This part carries an electric stirrer's drive across an open pot. Heights are from the pot's base, distances from its axis. The drive's feet stand at height 226.5 on four 3.5 mm screws, 22 mm either side and 28 and 68 mm forward. Its 19 mm seal spigot reaches 3.5 mm lower on the axis, round an 8 mm shaft, and the 14 mm seal must not drop out. In front, a separate hook leg, 26 mm wide with its top face at height 223, hangs on two M4 screws 7 mm either side and 97 mm forward, and must adjust by 3 mm. Behind, the part rests on the rim, 155.4 mm high at radius 133. It clamps to a fixed upright tongue, 36 × 3 mm with its inner face at radius 167, by an M6 stud at height 165. A 2.5 mm wire stands upright 163.5 mm behind the axis. A 6 mm handle lies over the rim, up to height 158. The clamp pulls with 45 N and the drive twists with 2.1 N m, in steam; 3,000 a year.

Plate, arched leg, foot and clamping lip come out of one die in A380 aluminium. Machining this shape 3,000 times would take far more labour. The outer walls have 2° of draft, and the drive's screw holes and the M6 thread are cut afterwards.

The plate is 80 mm wide and 6.5 mm deep, hollowed from below to a 3.5 mm web with 4 mm edges. Round the axis it stays solid. A recess takes the spigot there, and the 11 mm hole below it is too small for the seal to pass. Two slots let the hook leg slide 3.5 mm.

The arch is 6.5 mm thick. The clamp's 45 N, 58 mm below the plate, bends it to about 9 MPa. The foot's underside is at 159 mm, over the handle, and two pads reach down to the rim and set the height.

The lip is cored from behind to keep its walls even. Its cheeks flank the tongue with 0.15 mm a side, so the drive's twist goes into the tongue's edges. The M6 thread is 11 mm deep.

The part in CadQuery (millimetres):

```python
"""Bridge."""

from math import cos, radians, sin, tan
import cadquery as cq

POT_T = 1
SLOPE = 9.5
FLARE_R = 13
FLARE = 70
RIM_WIRE = 5
ROWS = 12
ROW_PITCH = 10.5
RIVET_Z = 129
SEAT_W = 36
BRIDGE_T, CAST_DRAFT, PLATE_Z = 6.5, 2, 226.5
PLATE_W, PLATE_BACK, PLATE_FRONT, PLATE_R = 80, 9, -90, 8
WEB_T, WEB_BACK, RIB_W, FLOOR_EDGE = 3.5, -14, 4, 0.6  # hollow underside
TAB_W, TAB_END = 36, -105
ARCH_W, ARCH_Y, ARCH_R, ARCH_TURN, HEEL_R, FOOT_Z = 40, 45, 40, 77, 7, 159
LIP_FRONT, LIP_BACK, LIP_LOW, LIP_TOP, LIP_R = 151, 171, 154, 192, 8
CHEEK, CHEEK_PLAY, CHEEK_DRAFT = 4, 0.15, 5  # the lip's cheeks flank the seat's tongue
PAD_W, PAD_L, PAD_Y, PAD_PITCH = 5, 10, 129, 27  # two pads under the foot stand on the rim
POCKET_W, POCKET_PITCH, POCKET_DEPTH = 13, 18.5, 16
KNOB_Z, KNOB_THREAD, KNOB_TAP = 165, 6, 11  # M6
CLAW_DRAW, HOOK_SET = 1.5, 3.5
HOOK_SCREWS = [(-7, -97), (7, -97)]
HOOK_HOLE = 4.5
HOLDER_Y = 163.5
HOLDER_SUNK = 12
HOLDER_HOLE = 2.55
WALL = 2.5
FEET_H = 1.5
CLEAR = 3.9
MOUNTS = [(x, y) for x in (-22, 22) for y in (-28, -68)]
SEAL_D = 14
SPIGOT_H = 5
SEAL_STOP = 11
SIN = sin(radians(SLOPE))
ROW_Z = [RIVET_Z + ROW_PITCH * (k + 2 - ROWS) for k in range(ROWS)]
WALL_TOP = ROW_Z[-1] + ROW_PITCH / 2
BEAD = RIM_WIRE / 2 + POT_T
BEAD_Z = WALL_TOP - FLARE_R * SIN + (FLARE_R - BEAD) * sin(radians(SLOPE + FLARE))
RIM_Z = BEAD_Z + BEAD
SEAT_Y = LIP_BACK - CHEEK
UNDER_Z, WEB_Z = PLATE_Z - BRIDGE_T, PLATE_Z - WEB_T


def post(d, depth, angle):
    """A drafted boss that hangs from the plate's top, d across at its tip."""
    return cq.Solid.makeCone(
        d / 2 + depth * tan(radians(angle)), d / 2, depth, cq.Vector(0, 0, PLATE_Z), cq.Vector(0, 0, -1)
    )


ARCH_DROP = (UNDER_Z - FOOT_Z - (ARCH_R + HEEL_R) * (1 - cos(radians(ARCH_TURN)))) / sin(radians(ARCH_TURN))
FOOT_Y = ARCH_Y + (ARCH_R + HEEL_R) * sin(radians(ARCH_TURN)) + ARCH_DROP * cos(radians(ARCH_TURN))


def arch_point(r, turn):
    """A point of the arch's bend, r from its centre."""
    a = radians(turn)
    return ARCH_Y + r * sin(a), PLATE_Z - BRIDGE_T / 2 - ARCH_R + r * cos(a)


def heel_point(r, turn):
    """A point of the heel's bend, r from its centre."""
    a = radians(turn)
    return FOOT_Y - r * sin(a), FOOT_Z + BRIDGE_T / 2 + HEEL_R - r * cos(a)


def arch_leg():
    """The arched leg, its foot and the upright lip, drawn from the side."""
    arch_out, arch_in = ARCH_R + BRIDGE_T / 2, ARCH_R - BRIDGE_T / 2
    heel_out, heel_in = HEEL_R + BRIDGE_T / 2, HEEL_R - BRIDGE_T / 2
    leg = (
        cq.Workplane("YZ")
        .moveTo(0, UNDER_Z)
        .lineTo(0, PLATE_Z)
        .lineTo(ARCH_Y, PLATE_Z)
        .threePointArc(arch_point(arch_out, ARCH_TURN / 2), arch_point(arch_out, ARCH_TURN))
        .lineTo(*heel_point(heel_in, ARCH_TURN))
        .threePointArc(heel_point(heel_in, ARCH_TURN / 2), heel_point(heel_in, 0))
        .lineTo(LIP_FRONT, FOOT_Z + BRIDGE_T)
        .lineTo(LIP_FRONT + 1.5, LIP_TOP)
        .lineTo(LIP_BACK, LIP_TOP)
        .lineTo(LIP_BACK, LIP_LOW)
        .lineTo(LIP_FRONT + 2, LIP_LOW)
        .lineTo(LIP_FRONT - 5, FOOT_Z)
        .lineTo(*heel_point(heel_out, 0))
        .threePointArc(heel_point(heel_out, ARCH_TURN / 2), heel_point(heel_out, ARCH_TURN))
        .lineTo(*arch_point(arch_in, ARCH_TURN))
        .threePointArc(arch_point(arch_in, ARCH_TURN / 2), arch_point(arch_in, 0))
        .close()
        .extrude(ARCH_W, both=True)
    )
    for y, z, radius in (
        (LIP_FRONT, FOOT_Z + BRIDGE_T, LIP_R),
        (LIP_FRONT + 1.5, LIP_TOP, 2),
        (LIP_FRONT - 5, FOOT_Z, 5),
    ):
        leg = leg.edges(cq.selectors.NearestToPointSelector((0, y, z))).fillet(radius)

    low = ARCH_W / 2 + (UNDER_Z - LIP_LOW) * tan(radians(CAST_DRAFT))
    top = low - (PLATE_Z - LIP_LOW) * tan(radians(CAST_DRAFT))
    sides = (
        cq.Workplane("XZ")
        .polyline([(-low, LIP_LOW), (low, LIP_LOW), (top, PLATE_Z), (-top, PLATE_Z)])
        .close()
        .extrude(-LIP_BACK)
    )
    return leg.intersect(sides)


def plate_plan(inset, back):
    w, t = PLATE_W / 2 - inset, TAB_W / 2 - inset
    front, end = PLATE_FRONT + inset, TAB_END - inset
    points = [(-t, end), (t, end), (t, front), (w, front), (w, back), (-w, back), (-w, front), (-t, front)]
    root = cq.selectors.BoxSelector((-TAB_W / 2 - 1, end - 1, -1), (TAB_W / 2 + 1, front + 1, 1))
    return (
        cq.Sketch()
        .polygon([*points, points[0]])
        .vertices("<X or >X")
        .fillet(PLATE_R - inset)
        .reset()
        .vertices(root)
        .fillet(3)
        .reset()
    )


def lip_pocket():
    # The lip is cored out from behind, each side of the stud
    inner, outer = (POCKET_PITCH - POCKET_W) / 2, (POCKET_PITCH + POCKET_W) / 2
    low, top = LIP_LOW + RIB_W - KNOB_Z, LIP_TOP - RIB_W - KNOB_Z
    points = [
        (KNOB_THREAD, low),
        (outer, low),
        (outer, top),
        (inner, top),
        (inner, KNOB_THREAD),
        (KNOB_THREAD, KNOB_THREAD),
    ]
    plan = cq.Sketch().polygon([*points, points[0]]).vertices().fillet(1.6).reset()
    return (
        cq.Workplane("XZ", origin=(0, LIP_BACK, KNOB_Z))
        .placeSketch(plan)
        .extrude(POCKET_DEPTH, taper=3)
        .faces("<Y")
        .edges()
        .fillet(FLOOR_EDGE)
    )


def lip_channel():
    """The room for the seat's tongue, between the cheeks."""
    floor = SEAT_W / 2 + CHEEK_PLAY
    mouth = floor + CHEEK * tan(radians(CHEEK_DRAFT))
    return (
        cq.Workplane("XY", origin=(0, 0, LIP_LOW))
        .polyline([(-floor, SEAT_Y), (floor, SEAT_Y), (mouth, LIP_BACK), (-mouth, LIP_BACK)])
        .close()
        .extrude(LIP_TOP - LIP_LOW)
    )


def web_pocket():
    """The plate's hollow underside, open at the tab for the hook leg."""
    return (
        cq.Workplane("XY", origin=(0, 0, UNDER_Z))
        .placeSketch(plate_plan(RIB_W, WEB_BACK))
        .extrude(BRIDGE_T - WEB_T, taper=3 * CAST_DRAFT)
        .faces(">Z")
        .edges()
        .fillet(FLOOR_EDGE)
    )


def hook_slots():
    """The hook leg slides in these two to suit its pot."""
    return (
        cq.Workplane("XY", origin=(0, CLAW_DRAW / 2, WEB_Z))
        .pushPoints(HOOK_SCREWS)
        .slot2D(HOOK_SET + HOOK_HOLE, HOOK_HOLE, 90)
        .extrude(WEB_T, taper=-2 * CAST_DRAFT)
    )


def rim_pads():
    plan = cq.Sketch().rarray(PAD_PITCH, 1, 2, 1).rect(PAD_W, PAD_L).reset().vertices().fillet(1.5).reset()
    return (
        cq.Workplane("XY", origin=(0, PAD_Y, FOOT_Z))
        .placeSketch(plan)
        .extrude(RIM_Z - FOOT_Z, taper=2 * CAST_DRAFT)
    )


def bridge_casting():
    plate = (
        cq.Workplane("XY", origin=(0, 0, UNDER_Z))
        .placeSketch(plate_plan(0, PLATE_BACK))
        .extrude(BRIDGE_T, taper=CAST_DRAFT)
    )
    pocket = lip_pocket()
    return (
        arch_leg()
        .union(plate)
        .faces(">Z")
        .edges()
        .filter(lambda e: e.Center().y < PLATE_BACK - 0.5)
        .fillet(1)
        .cut(web_pocket())
        .cut(post(SEAL_D + 2 * WALL + 0.5, SPIGOT_H + 0.2 - FEET_H, 2 * CAST_DRAFT))
        .cut(post(SEAL_STOP, BRIDGE_T, 2 * CAST_DRAFT))
        .cut(hook_slots())
        .union(rim_pads())
        .cut(pocket)
        .cut(pocket.mirror("YZ"))
        .cut(lip_channel())
    )


result = (
    bridge_casting()
    .copyWorkplane(cq.Workplane("XY", origin=(0, 0, PLATE_Z)))
    .pushPoints(MOUNTS)
    .hole(CLEAR, BRIDGE_T)
    .copyWorkplane(cq.Workplane("ZX", origin=(0, SEAT_Y, KNOB_Z)))
    .pushPoints([(0, 0)])
    .hole(KNOB_THREAD, KNOB_TAP)
    .pushPoints([(0, 0)])
    .hole(KNOB_THREAD - 1, KNOB_TAP + 3)
    .copyWorkplane(cq.Workplane("XY", origin=(0, HOLDER_Y, LIP_TOP)))
    .pushPoints([(0, 0)])
    .hole(HOLDER_HOLE, HOLDER_SUNK + 1)
)
```
